Four of these hold the lower body shells of a robot to a round metal shelf inside, so we need 800 a year.

The shelf's flat top is the datum for height, the body's upright axis the datum for radius. A captive M4 nut sits under the shelf at a radius of 166 mm. It is tightened from above by a screw with a 12 mm washer, and the driver comes straight down.

The shell stands upright round the shelf. Its inner face is nominally at 186 mm radius, but the ABS wall is uneven: the face may lie 2 mm further out or 3 mm further in. Sideways, the shell may be 1 mm off. The part must join shell and shelf wherever that face is, and fix the shell's height.

Someone leaning on the waist can press with about 110 N before the robot tips. Dry, indoors.

The trouble is the wall that strays, so the lug is fixed to the wall and adjusts at the screw. Its slot, 12 × 7 mm, gives the M4 screw 4 mm of play in and out or 1.5 mm sideways, but its round ends don't give both at once. With the shell 1 mm off sideways, 3.6 mm are left in and out, enough for a wall 3 mm further in. A 10 × 7 mm slot would leave only 2.6 mm there and miss the nut by 0.4 mm. The foot lies flat on the shelf and so sets the height.

It is an angle: a foot 4 mm thick and an upright 26 mm high and 3 mm thick, curved to the shell and bonded to it. The curved face is 29 mm wide, about 760 mm², so 110 N load the adhesive with 0.15 MPa on average. The shelf holds the foot 13 mm below the middle of that face, and this lever adds up to 110 × 13 / (29 × 26² / 6) = 0.44 MPa at its edge. Together that is about 0.6 MPa, still little for a methacrylate.

Two sloping webs at the sides tie foot and upright together. Between them 20 mm stay open for the 12 mm washer and the driver.

I sinter it from PA12 powder. Curved face, webs and slot then need no tool, and many lugs fit in one build. PA12 is tough enough for a foot that is clamped by a screw.

The part in FreeCAD (millimetres):

```python
"""Waist lug."""

import FreeCAD as App
import Part
from FreeCAD import Vector

WALL = 3  # ABS; of a formed shell it is the mean, and the spread goes to the inside
BOND = 0.15  # least glue line; gap-filling methacrylate, which holds PA12 on ABS
BODY_R = 189
LUG_T = 4
LUG_SLOT = (12, 7)  # under a captive washer: 4 of play in and out, or 3.6 with the shell 1 off sideways; a wall of 2 to 5 and 1 of forming scatter need 3
WAIST_LUG_R = 166
INNER_R = BODY_R - WALL - BOND


def lug_slot(r):
    length, width = LUG_SLOT
    h = width / 2
    x0, x1 = r - length / 2 + h, r + length / 2 - h
    return Part.Face(Part.Wire([
        Part.LineSegment(Vector(x0, -h, 0), Vector(x1, -h, 0)).toShape(),
        Part.Arc(Vector(x1, -h, 0), Vector(x1 + h, 0, 0), Vector(x1, h, 0)).toShape(),
        Part.LineSegment(Vector(x1, h, 0), Vector(x0, h, 0)).toShape(),
        Part.Arc(Vector(x0, h, 0), Vector(x0 - h, 0, 0), Vector(x0, -h, 0)).toShape(),
    ]))


heel = WAIST_LUG_R - 10
points = [(heel, 0), (INNER_R, 0), (INNER_R, 26), (INNER_R - 3, 26), (heel, LUG_T), (heel, 0)]
profile = Part.Face(Part.makePolygon([Vector(x, 0, z) for x, z in points]))
profile.rotate(Vector(0, 0, 0), Vector(0, 0, 1), -4.5)
lug = profile.revolve(Vector(0, 0, 0), Vector(0, 0, 1), 9)
lug = lug.cut(Part.makeBox(40, 20, 30, Vector(INNER_R - 3 - 40, -10, LUG_T)))
lug = lug.cut(lug_slot(WAIST_LUG_R).extrude(Vector(0, 0, LUG_T)))

result = lug.removeSplitter()
Part.show(result)
```
